- Job: cover the battery in the back of a 1 kg classroom robot and keep it from rattling. Children must not get in without a tool; hire staff open it often.
- Datum, in mm: x from the middle plane, z from the floor, y backward from mid-depth.
- Opening in the back shell: x ±37.5, z 86 to 122 at y = 18, corner radius 4, widening outward by 0.6° a side. The outside runs flush with the back, which is 40 deep at the centre.
- Frame: four round bosses, 4.2 across, ending at y = 28, at x ±21.5 and z 90.5 and 118.3, with 1.7 pilot holes.
- Battery: 102 g, 68 wide and 19 high, centred at z 105.5, rear face at y = 26.2. It carries two foam pads, 14 × 7 × 3 thick, at x ±21.
- Its plug and socket stand out to y = 31.4, within x ±5.1 and z 96 to 113.
- Load: the battery's weight when the robot lies on its back, and the jolt of a topple.
- 3,000 a year.

Four screws answer the demand for a tool, and the frame already offers their bosses. Their plain 1.7 pilot holes do not suit a hatch that is opened often: a thread that a screw forms in plastic is good for about ten openings. So M2 × 6 machine screws hold the hatch, in M2 wire thread inserts, 4 long. The frame's designer is asked to drill the four holes to 2.1, 6.5 deep, to tap them for the inserts and to fit these. The insert's thread is 2.5 across and leaves 0.8 mm of wall in the 4.2 boss, so the boss keeps its size. Of the screw's 6 mm, 1.5 lie in the hatch's floor and 4.5 in the boss, which fills the insert. The model below shows only the hatch; the holes and inserts belong to the frame. The hatch is injection moulded in ABS, a 2 mm skin that carries on the curve of the back.

At each boss a tube 6.6 mm across comes down from the skin. Its end fits 1 mm over the boss and so locates the hatch. A 1.5 mm floor takes the screw's head, at the bottom of a 4.4 mm well.

Three 1.2 mm ribs stand over each foam pad and end at y = 28.2. The pads' free surface is at 29.2, so closing the hatch squeezes them from 3 to 2 mm and holds the battery without play. The ribs sit only at the pads, which leaves the plug free.

The outline starts 0.2 mm inside the opening at y = 22 and narrows outward by 0.6°, so it comes off the tool and drops into place. The seam therefore opens to about 0.5 mm at the surface along the middle of the top and bottom edges, and to 0.3 mm at the ends, where the back curves away. Walls at both ends reach in to y = 22.3.

The part in CadQuery (millimetres):

```python
"""Battery hatch."""

import math
import cadquery as cq

DRAFT = 0.6  # degrees, on ribs, bosses and rims
SKIN_DRAFT = 1.5  # degrees, where a skin meets the parting
SHELL = 2.0  # head and trunk
RIB = 1.2
GAP = 0.3  # between links that move
CLEAR_D = 2.3
BOSS_D, WELL_D, TUBE_D, SEAT = 4.2, 4.4, 6.6, 1.5
YOKE_OUT = 10.5
CHEEK_Y = YOKE_OUT + GAP
TRUNK = [(0, 59.3), (12, 59.9), (24, 62.3), (34.5, 67.5), (41, 75.5), (44.5, 84), (46.1, 92.5), (46.8, 101.5), (46.6, 108.5), (45.7, 116.5), (44.3, 123.5), (42, 131), (40.1, 138), (39.3, 144.5), (38.2, 150), (34, 153.9), (26, 155.7), (13, 156.5), (0, 156.7)]
TRUNK_Z, TRUNK_DEPTH, TRUNK_FULL = 107.0, 40.0, 2.6
HATCH, HATCH_Y = (37.5, 86.0, 122.0), 22.0  # half width, bottom, top; its parting
PACK = (68.0, 37.0, 19.0, 105.5)
PACK_BACK = PACK[1] - CHEEK_Y
PACK_PAD, PAD_X, PAD_SQUEEZE = (14.0, 3.0, 7.0), 21.0, 1.0  # two foam pads between pack and hatch
HATCH_SCREWS = [(way * 21.5, z, 28) for z in (118.3, 90.5) for way in (1, -1)]  # M2 x 6 machine screws, into wire thread inserts in the frame's bosses


def slope(degrees):
    return math.tan(math.radians(degrees))


def both_sides(points):
    """A run of (x, z) from the middle outward, completed to run from left to right."""
    return [(-x, z) for x, z in reversed(points) if x] + list(points)


def grown(points, by):
    """A closed run of points, each moved outward."""
    run = [cq.Vector(p[0], p[1]) for p in points]
    hand = math.copysign(1, sum(a.cross(b).z for a, b in zip(run, run[1:] + run[:1])))
    out = []
    for a, b, c in zip(run[-1:] + run[:-1], run, run[1:] + run[:1]):
        m, n = (cq.Vector(d.y, -d.x).normalized() * hand for d in (b - a, c - b))
        out.append(b + (m + n) * (by / (1 + m.dot(n))))
    return out


def post(d, y0, y1, draft=DRAFT):
    """A round boss or hole at each screw, from y0, where it has its size, to y1."""
    height = abs(y1 - y0)
    far = d / 2 - slope(draft) * height
    way = cq.Vector(0, math.copysign(1, y1 - y0), 0)
    posts = []
    for x, z, y in HATCH_SCREWS:
        start = cq.Vector(x, y + y0, z)
        if draft:
            posts.append(cq.Solid.makeCone(d / 2, far, height, start, way))
        else:
            posts.append(cq.Solid.makeCylinder(d / 2, height, start, way))
    return cq.Workplane().newObject(posts)


def bulge(n, count):
    """Points (across, high) at even steps along a quarter of a unit superellipse, from its side to its crown."""
    fine = [(math.cos(t) ** (2 / n), math.sin(t) ** (2 / n)) for t in (k * math.pi / 800 for k in range(400))] + [(0, 1)]
    run = [0]
    for a, b in zip(fine, fine[1:]):
        run.append(run[-1] + math.dist(a, b))
    out = []
    for k in range(count):
        s = run[-1] * k / count
        i = max(j for j, r in enumerate(run) if r <= s)
        t = (s - run[i]) / (run[i + 1] - run[i])
        out.append(tuple(p + (q - p) * t for p, q in zip(fine[i], fine[i + 1])))
    return out + [(0, 1)]


def read_off(table, x):
    """The values that a table of rows (x, values...) gives between its rows."""
    k = min(max(sum(row[0] < x for row in table), 1), len(table) - 1)
    t = (x - table[k - 1][0]) / (table[k][0] - table[k - 1][0])
    return [a + (b - a) * t for a, b in zip(table[k - 1][1:], table[k][1:])]


def pillow(rim, centre, depth, n, wall=0.0):
    """Half a trunk: one patch that swells from its front outline, and eases into an oval toward the crown; with a wall, the room in it."""
    ring = cq.Edge.makeSpline([p - cq.Vector(0, centre) for p in grown(both_sides(rim)[1:], -wall)], periodic=True)
    spots = ring.positions([k / 720 for k in range(720)])
    wide, tall = max(p.x for p in spots), (max(p.y for p in spots) - min(p.y for p in spots)) / 2
    radii = sorted((math.atan2(p.y / tall, p.x / wide), math.hypot(p.x / wide, p.y / tall)) for p in spots if p.x > -1)
    arch = [(k / 100, *p) for k, p in enumerate(bulge(n, 100)[::-1])]
    past, high, grid = 1.5 + wall / 4, depth - wall, []
    for v in (k / 11 for k in range(-11, 12)):
        grid.append([])
        for u in (k / 11 for k in range(-11, 12)):
            p, q = u * math.sqrt(1 - v * v / 2), v * math.sqrt(1 - u * u / 2)  # a square, laid on a disc
            (a, b), turn = read_off(arch, math.hypot(p, q)), math.atan2(q, abs(p))
            c, s = math.cos(turn), math.sin(turn)
            oval = (c ** (2 + a) + abs(s) ** (2 + a)) ** (-1 / (2 + a))
            size = a * (1 - slope(SKIN_DRAFT) * b) * (oval + (read_off(radii, turn)[0] - oval) * a ** 2)
            grid[-1].append(cq.Vector(math.copysign(size * c * wide, p), (high + past) * b - past, centre + size * s * tall))
    rows = [cq.Wire.assembleEdges([cq.Edge.makeSpline(row, parameters=[float(k) for k in range(len(row))])]) for row in grid]
    patch = cq.Workplane(obj=cq.Solid.makeLoft(rows)).faces("%BSPLINE").val()
    base = cq.Face.makeFromWires(patch.outerWire())
    return cq.Workplane(obj=cq.Solid.makeSolid(cq.Shell.makeShell([patch, base])))


def rib(x0, x1, z0, z1, reach, start):
    """Inside a moulding's room: a rib from its wall to start, measured from y = 0."""
    wider = 2 * slope(DRAFT) * (reach - start)
    return (
        cq.Workplane("XZ", origin=((x0 + x1) / 2, start, (z0 + z1) / 2))
        .rect(x1 - x0, z1 - z0)
        .workplane(offset=start - reach)
        .rect(x1 - x0 + wider, z1 - z0 + wider)
        .loft(ruled=True)
    )


def trunk_skin(wall=0.0):
    return pillow(TRUNK, TRUNK_Z, TRUNK_DEPTH, TRUNK_FULL, wall)


def hatch_outline(grow):
    return (
        cq.Sketch()
        .rect(2 * (HATCH[0] + grow), HATCH[2] - HATCH[1] + 2 * grow)
        .vertices()
        .fillet(4)
        .reset()
    )


def hatch_form():
    depth = 45 - HATCH_Y
    near = hatch_outline(-0.15)
    far = hatch_outline(-0.15 - slope(DRAFT) * depth)
    return (
        cq.Workplane("XZ", origin=(0, HATCH_Y, (HATCH[1] + HATCH[2]) / 2))
        .placeSketch(near, far.moved(cq.Location(cq.Vector(0, 0, -depth))))
        .loft(ruled=True)
        .intersect(trunk_skin())
        .cut(post(WELL_D, SEAT, 25, -DRAFT))
    )


def hatch_room():
    room = (
        trunk_skin(SHELL)
        .cut(post(TUBE_D, -1, 25, -DRAFT))
        .union(post(BOSS_D + 0.3, 0, -1.5, -4))
        .union(post(CLEAR_D, -0.5, SEAT + 0.5, 0))
    )
    for way in (1, -1):
        for x in (way * PAD_X - 4, way * PAD_X, way * PAD_X + 4):  # these press the pack's pads
            room = room.cut(rib(x - RIB / 2, x + RIB / 2, PACK[3] - 5, PACK[3] + 5, 45, PACK_BACK + PACK_PAD[1] - PAD_SQUEEZE))
        x0, x1 = sorted((way * (HATCH[0] - 2.4), way * (HATCH[0] + 1)))
        room = room.cut(rib(x0, x1, HATCH[1] + 2.2, HATCH[2] - 2.2, 45, HATCH_Y + 0.3))  # end wall
    return room


result = hatch_form().cut(hatch_room())
```
